On a cable reel, a small capsule slip ring passes power and data from the fixed side to the turning cable. Its rotor has to turn with the reel's hollow shaft, and this part makes the connection.

Requirements:
- The rotor is a plain plastic cylinder, 14 mm across and 24 mm long. It lies inside the shaft's end, whose bore is 19 mm.
- Two of these parts sit along the rotor, one behind the other.
- The torque is only the slip ring's own friction, at hand-winding speed.
- Rotor and shaft may be slightly out of line. The slip ring's small bearings must not be forced.
- It goes in by hand from the open end and comes out again for service.
- Outdoors, damp, some chlorine.
- 5,000 a year.

A rigid sleeve or a set screw would pass every error of alignment on to the slip ring's bearings. The torque is tiny, so friction from squeezed rubber is enough, and rubber gives way sideways.

I make it a plain washer, 19.5 mm outside with a 13.6 mm hole. Its free width is 2.95 mm and the gap is 2.5 mm, so it is squeezed by 15%. It grips rotor and bore at once and can still be pushed in by hand. At 4 mm thick, two fit on the 24 mm rotor with space between them, which keeps the rotor from tilting.

EPDM stands damp, sun and chlorine. With both faces flat, the part is cut from 4 mm sheet on a steel-rule die, which costs little and needs no mould.

CAD program (build123d, mm):

```python
"""Rotor bush. Squeezed in the reel's stub, it turns the slip ring's rotor."""

from build123d import *

REEL_SHAFT = 25
ROTOR_D = 14
CUT = Mode.SUBTRACT
REEL_STUB_WALL = 3
ROTOR_BUSH_D, ROTOR_BUSH_HOLE, ROTOR_BUSH_T = REEL_SHAFT - 2 * REEL_STUB_WALL + 0.5, ROTOR_D - 0.4, 4
d = ROTOR_BUSH_D
hole = ROTOR_BUSH_HOLE
thickness = ROTOR_BUSH_T

with BuildPart() as washer:
    with BuildSketch():
        Circle(d / 2)
        Circle(hole / 2, mode=CUT)
    extrude(amount=thickness)

result = washer.part
```
